Two mirror glasses, one flat and one concave, sit back to back in this holder under a microscope's stage, so that the user can turn over to either. Both are 34 mm in diameter and 1.5 mm thick at the edge, and are cemented in with their flat backs inward. The holder swings between the arms of a sprung fork, whose inner faces are 38 mm apart and rub on it to hold the aim. Two steel pins, 2 mm in diameter and 5 mm long, form the pivots on a line through the centre, and must stand 1 mm out into the fork. Fingers push it round by the edge. Twenty thousand are needed each year.

The fork's arms rub on the rim, so the ring is 38 mm across and its edge is a plain cylinder. It is turned from aluminium 6061, which is light enough for friction to hold.

Each side has a cell 34.1 mm in diameter and 1.5 mm deep, so the glass edges end about flush. Between the cells a 3.5 mm web, bored to 28 mm, gives each glass a ledge 3 mm wide for the cement. That adds up to 6.5 mm of thickness, enough for a fingertip.

The web is also where the pivots go. One 1.98 mm hole is drilled right across the centre, so both pins share a line. They press in by 0.02 mm and are held over 4 mm of their length, with 0.75 mm of metal above and below. Anodising, 8 µm thick, protects the surface; the fits are masked.

CAD program (CadQuery, mm):

```python
"""Mirror ring."""

import cadquery as cq

EDGE = 0.3  # chamfer of turned edges
PIN_PRESS = 0.02
LENS_PLAY = 0.1
MIRROR_D = 38
MIRROR_T = 6.5
MIRROR_BORE = 28
GLASS_D = 34
GLASS_T = 1.5
MIRROR_PIN_D = 2


def band(d, low, high, edge=EDGE):
    """The corners of a turned band with both edges chamfered."""
    return (d / 2 - edge, low), (d / 2, low + edge), (d / 2, high - edge), (d / 2 - edge, high)


face, ledge, cell = MIRROR_T / 2, MIRROR_T / 2 - GLASS_T, (GLASS_D + LENS_PLAY) / 2
ring = (
    cq.Workplane("XZ")
    .polyline([
        (MIRROR_BORE / 2, -ledge),
        (cell, -ledge),
        (cell, -face),
        *band(MIRROR_D, -face, face),
        (cell, face),
        (cell, ledge),
        (MIRROR_BORE / 2, ledge),
    ])
    .close()
    .revolve(360, (0, 0, 0), (0, 1, 0))
)
pin_holes = cq.Workplane("XZ").circle((MIRROR_PIN_D - PIN_PRESS) / 2).extrude(MIRROR_D, both=True)

result = ring.cut(pin_holes)
```
